- The hand control on a mower's roof that sets the cutting height.
- Datum: floor of the roof's dish, z 0; the turning axis; front is 0°.
- Spindle: 9 across with flats 7 apart, which face 90° and 270° at the middle setting, rising to z 7.5, with a hole for a 2.9 screw from above.
- Detent: a sprung 5 mm ball at radius 21, 180°, whose top can rise to z 1.4. Five settings 36° apart.
- End stop: a fixed post 6 across and 2 high, at radius 21, 0°; it must end the turn at 72° each way.
- A fixed rib stands at radius 28.5 round the front.
- Turning takes up to 0.3 N m. The cutter, 8 N, hangs from the spindle, and the knob carries it on the dish floor.
- Sun, rain, wet hands; 30,000 a year.

Sun and wet hands settle the material and the outside: ASA, with a teardrop grip whose narrow end serves as pointer. The grip is 49 mm long. Fingers 40 mm apart need 0.3 / 0.04 = 7.5 N each.

The round skirt is 55 across, which leaves 1 mm to the fixed rib. A hub 14.5 across stands on the dish floor and carries the cutter's weight. Its socket fits the spindle's flats with 0.1 mm of room, and a screw from above joins the two.

Underneath, a ring at radius 21 runs 0.5 above the floor. Five notches 0.9 deep take the ball. The same ring is left open at the front over 160°, and its two ends meet the post at 72° each way, so detent and end stops share one feature.

The grip is hollow from above to keep walls even. A step round its mouth takes a plug over the screw.

The model, in CadQuery:

```python
"""Knob."""

import math
import cadquery as cq

DRAFT = 0.6
CLEAR = {2: 2.4, 2.2: 2.6, 2.9: 3.3, 3: 3.4, 3.5: 3.9, 4: 4.5, 4.2: 4.6}
RIB_COVE = 0.8
DISH_Z = 197.5
KNOB_R = 27.5
KNOB_H = 16
GRIP = ((-13, 11), (19, 5.5))  # the grip's two ends: y, radius
CLICK = 36
DETENT_R = 21
DETENT_DEPTH = 0.9
KNOB_STOP_D = 6
SPINDLE_D = 9
SPINDLE_FLATS = 7
SPINDLE_TOP = 205


def slope(degrees):
    return math.tan(math.radians(degrees))


def polar(radius, degrees):
    return radius * math.cos(math.radians(degrees)), radius * math.sin(math.radians(degrees))


def turned(profile, degrees=360):
    """A solid of revolution about z from its (radius, z) corners."""
    return cq.Workplane("XZ").polyline(profile).close().revolve(degrees, (0, 0, 0), (0, 1, 0))


def teardrop(grow, z):
    """The outline of the knob's grip."""
    (y0, r0), (y1, r1) = GRIP
    lean = math.degrees(math.asin((r0 - r1) / (y1 - y0)))
    (ax, ay), (bx, by) = polar(r0 + grow, lean), polar(r1 + grow, lean)
    return (
        cq.Workplane("XY", origin=(0, 0, z))
        .moveTo(ax, y0 + ay)
        .lineTo(bx, y1 + by)
        .threePointArc((0, y1 + r1 + grow), (-bx, y1 + by))
        .lineTo(-ax, y0 + ay)
        .threePointArc((0, y0 - r0 - grow), (ax, y0 + ay))
        .close()
    )


def double_d(d, flats, length):
    flat = cq.Workplane("XY").rect(flats, 2 * d).extrude(length, taper=DRAFT)
    return cq.Workplane("XY").circle(d / 2).extrude(length, taper=DRAFT).intersect(flat)


def cove_edge(edge):
    """The corners behind the rim and round the hub, under the disc."""
    p = edge.positionAt(0.5)
    r = math.hypot(p.x, p.y)
    return (abs(r - (KNOB_R - 2.1)) < 0.01 and abs(p.z - 2.2) < 0.01) or (7 < r < 7.5 and 3 < p.z < 4)


socket = SPINDLE_TOP - DISH_Z
gap = 2 * CLICK + math.degrees(math.asin(KNOB_STOP_D / 2 / DETENT_R))  # the detent track ends on the stop post

knob = (
    cq.Workplane("XZ")
    .moveTo(0, 6.5)
    .radiusArc((KNOB_R - 0.2, 3.6), 130)
    .lineTo(KNOB_R, 0.5)
    .lineTo(KNOB_R - 2, 0.5)
    .lineTo(KNOB_R - 2.1, 2.2)
    .lineTo(0, 4.2)
    .close()
    .revolve(360, (0, 0, 0), (0, 1, 0))
)
grip = teardrop(0.3, 3.8).extrude(KNOB_H - 3.8, taper=2).faces(">Z").edges().fillet(1.2)
knob = (
    knob.union(grip)
    .cut(teardrop(-2.4, KNOB_H).extrude(6.5 - KNOB_H, taper=1))
    .cut(teardrop(-1.6, KNOB_H).extrude(-2.4))
)

# hub, detent track and its five notches
hub_top = socket + 2.5
hub = turned([
    (0, 0),
    (14.5 / 2 - 4 * slope(DRAFT), 0),
    (14.5 / 2, 4),
    (14.5 / 2 - (hub_top - 4) * slope(DRAFT), hub_top),
    (0, hub_top),
])
track = turned(
    [(DETENT_R - 2.2, 0.5), (DETENT_R + 2.2, 0.5), (DETENT_R + 2.3, 3.4), (DETENT_R - 2.3, 3.4)],
    360 - 2 * gap,
).rotate((0, 0, 0), (0, 0, 1), 90 + gap)
knob = knob.union(hub).union(track)

notch = cq.Workplane("XZ", origin=(0, 3 - DETENT_R, 0.5 + DETENT_DEPTH - 2.55)).circle(5.1 / 2).extrude(6)
for k in range(-2, 3):
    knob = knob.cut(notch.rotate((0, 0, 0), (0, 0, 1), k * CLICK))

knob = knob.cut(double_d(SPINDLE_D + 0.1, SPINDLE_FLATS + 0.1, socket))
knob = knob.cut(cq.Workplane("XY").circle(CLEAR[2.9] / 2).extrude(KNOB_H))

# coves behind the rim, round the hub and on the floor of the grip's pocket
knob = knob.edges().filter(cove_edge).fillet(RIB_COVE)
knob = knob.edges(
    cq.selectors.BoxSelector((-KNOB_R, -KNOB_R, 6.49), (KNOB_R, KNOB_R, 6.51))
).fillet(RIB_COVE)

result = knob
```
